Close and protect the outer end of a drone's arm. The arm is a square carbon tube, 12 outside, 10 inside, with walls of 1. Datum: its cut end.

A motor seat is clamped on top by two M3 screws that pass upright through the tube, 12.5 and 29.5 inboard of the end. The thin walls mustn't be crushed when these are tightened. The motor's wires leave through a slot in the underside whose near edge lies 44 inboard; keep it free.

When the aircraft is stowed it stands on the tips of four folded arms, 85 degrees down, with about 21 N on each. In use, people also press on the tips with up to 43 N. Expect gravel, wet ground and sunlight. All eight arms take the same part, so 320 a year.

The cap has two jobs: a bumper outside and a core inside. One printed piece of PA12 does both. It is tough on gravel, light at the arm's far end, and is painted against sunlight.

The core is 9.7 square, which leaves 0.15 a side for adhesive in the tube. It is 40 long, so both motor screws pass through solid nylon and the walls can't buckle when they are tightened. It ends 4 short of the wire slot. The screw holes are 3.4, and the inner end is chamfered to slide in.

Outside the tube the cap stands out by 15, at 12.2 square so that it covers the cut edge. Seen from above, its end is nearly a half round, and its edges are rounded by 1. The folded arm leans 5 degrees from upright, so the stowed aircraft rests on the lower edge of this nose, along a line about 1.4 long. On a flat floor 21 N need about 0.5 mm² of nylon at 45 MPa, so the edge flattens by little more than 0.01. That does no harm, but the paint will wear there first. An eye of 4.5 goes through it, 9 from the tube's end.

The model, in CadQuery:

```python
"""End cap."""

import cadquery as cq

MOTOR_R = 600
M3_CLEAR = 3.4
TUBE_TO = 621
CAP_L, CAP_W, CAP_EYE, CAP_EYE_AT, CAP_PLUG, CAP_PLUG_L = 15, 12.2, 4.5, 9, 9.7, 40
SEAT_SCREWS = 8.5

# backs the tube under the motor
plug = (
    cq.Workplane("XY")
    .box(CAP_PLUG_L, CAP_PLUG, CAP_PLUG, centered=(False, True, True))
    .translate((-CAP_PLUG_L, 0, 0))
    .faces("<X")
    .edges()
    .chamfer(0.8)
)

cap = (
    cq.Workplane("XY")
    .box(CAP_L, CAP_W, CAP_W, centered=(False, True, True))
    .edges("|Z and >X")
    .fillet(CAP_W / 2 - 0.7)
    .faces("|Z")
    .edges("not <X")
    .fillet(1)
    .union(plug)
)

result = (
    cap.faces(">Z")
    .workplane(origin=(0, 0, 0))
    .pushPoints([(CAP_EYE_AT, 0)])
    .hole(CAP_EYE)
    .pushPoints([(MOTOR_R - TUBE_TO + x, 0) for x in (-SEAT_SCREWS, SEAT_SCREWS)])
    .hole(M3_CLEAR)
)
```
